- Holds a foam filter mat, 120 x 210 x 12 mm, against the inside of a control cabinet's end wall, behind its air inlet.
- The inlet is a field of slots 100 mm wide and 185 mm high, 79 cm² in all. The mat stands upright and centred on it, 120 mm from front to back.
- The wall is flat 2 mm steel sheet. The cabinet's front wall stands 68 mm before the inlet's middle; toward the back there is free space.
- A fan in the opposite wall draws air in through the mat, which must not be sucked into the cabinet or choked.
- The mat is changed by hand from inside the cabinet, without tools.
- Load: only the mat's few grams and the draught.
- Workshop air with copper dust.
- 200 a year.

The mat needs a pocket that is open at the side and lets air through its face. One strip of sheet folded to a hat section does that. It is 1 mm DC01, laser cut, bent four times, welded to the wall and coated with it. With almost no load, 1 mm is enough.

- **Pocket.** It is 210 mm high and 12 mm deep inside, the mat's own size, so air can't pass round the mat's top and bottom edges. Its long edges reach 10 mm past the slots. Both ends are open. The front wall is only 8 mm from one of them, so the mat slides in and out at the back.
- **Three windows, 100 x 58 mm.** Together they open 173 cm², over twice the inlet's 79, so the holder doesn't throttle the air. The two 8 mm bars between them and the 10 mm rim keep the soft mat from being drawn inward.
- **Feet.** A 15 mm flange above and below gives room for the welds outside the slots.

CAD program (OpenSCAD, mm):

```openscad
// Mat holder. A hat section on the inside of the wall; the mat slides in from the back.
// Origin in the inlet's middle, on the outside of the wall: x points to the back, y down, z out of the cabinet.

$fn = 96;
eps = 0.01;

CABINET_T = 2;
MAT_SIZE = [120, 210, 12];  // the fan draws the air in through this mat
MAT_HOLDER_T = 1;
MAT_HOLDER_FOOT = 15;
MAT_WINDOW = [100, 58];
MAT_BAR = 8;

w = MAT_SIZE[0];
h = MAT_SIZE[1];
t = MAT_SIZE[2];
wall = -CABINET_T;

function reversed(list) = [for (i = [len(list) - 1 : -1 : 0]) list[i]];

// An outline that is symmetric about u = 0.
function mirrored(half) = concat(half, [for (c = reversed(half)) [-c[0], c[1], c[2]]]);

function point(corner) = [corner[0], corner[1]];
function way(a, b) = (b - a) / norm(b - a);

// The points of a right-angled corner p between a and b, rounded with radius r.
function rounded(a, p, b, r) =
    let (ua = way(p, a), ub = way(p, b), steps = $fn / 4)
    r == 0 ? [p] : [
        for (i = [0 : steps])
            let (angle = 90 * i / steps)
            p + r * (ua * (1 - sin(angle)) + ub * (1 - cos(angle)))
    ];

// An outline through corners [u, v, radius].
module outline(corners) {
    n = len(corners);
    polygon([
        for (i = [0 : n - 1])
            each rounded(
                point(corners[(i + n - 1) % n]),
                point(corners[i]),
                point(corners[(i + 1) % n]),
                corners[i][2]
            )
    ]);
}

// The section of the folded sheet, bent with an inside radius of its thickness.
module section() {
    near = [
        [h / 2 + MAT_HOLDER_FOOT, wall, 0],
        [h / 2, wall, 2 * MAT_HOLDER_T],
        [h / 2, wall - t, MAT_HOLDER_T]
    ];
    far = [
        [h / 2 + MAT_HOLDER_FOOT, wall - MAT_HOLDER_T, 0],
        [h / 2 + MAT_HOLDER_T, wall - MAT_HOLDER_T, MAT_HOLDER_T],
        [h / 2 + MAT_HOLDER_T, wall - t - MAT_HOLDER_T, 2 * MAT_HOLDER_T]
    ];
    outline(concat(mirrored(near), reversed(mirrored(far))));
}

module rounded_rectangle(size, r) {
    offset(r = r) square([size[0] - 2 * r, size[1] - 2 * r], center = true);
}

module holder() {
    difference() {
        rotate([90, 0, 90])
            linear_extrude(height = w, center = true)
                section();

        for (i = [-1 : 1])
            translate([0, i * (MAT_WINDOW[1] + MAT_BAR), wall - t - MAT_HOLDER_T - eps])
                linear_extrude(height = MAT_HOLDER_T + 2 * eps)
                    rounded_rectangle(MAT_WINDOW, 5);
    }
}

holder();
```
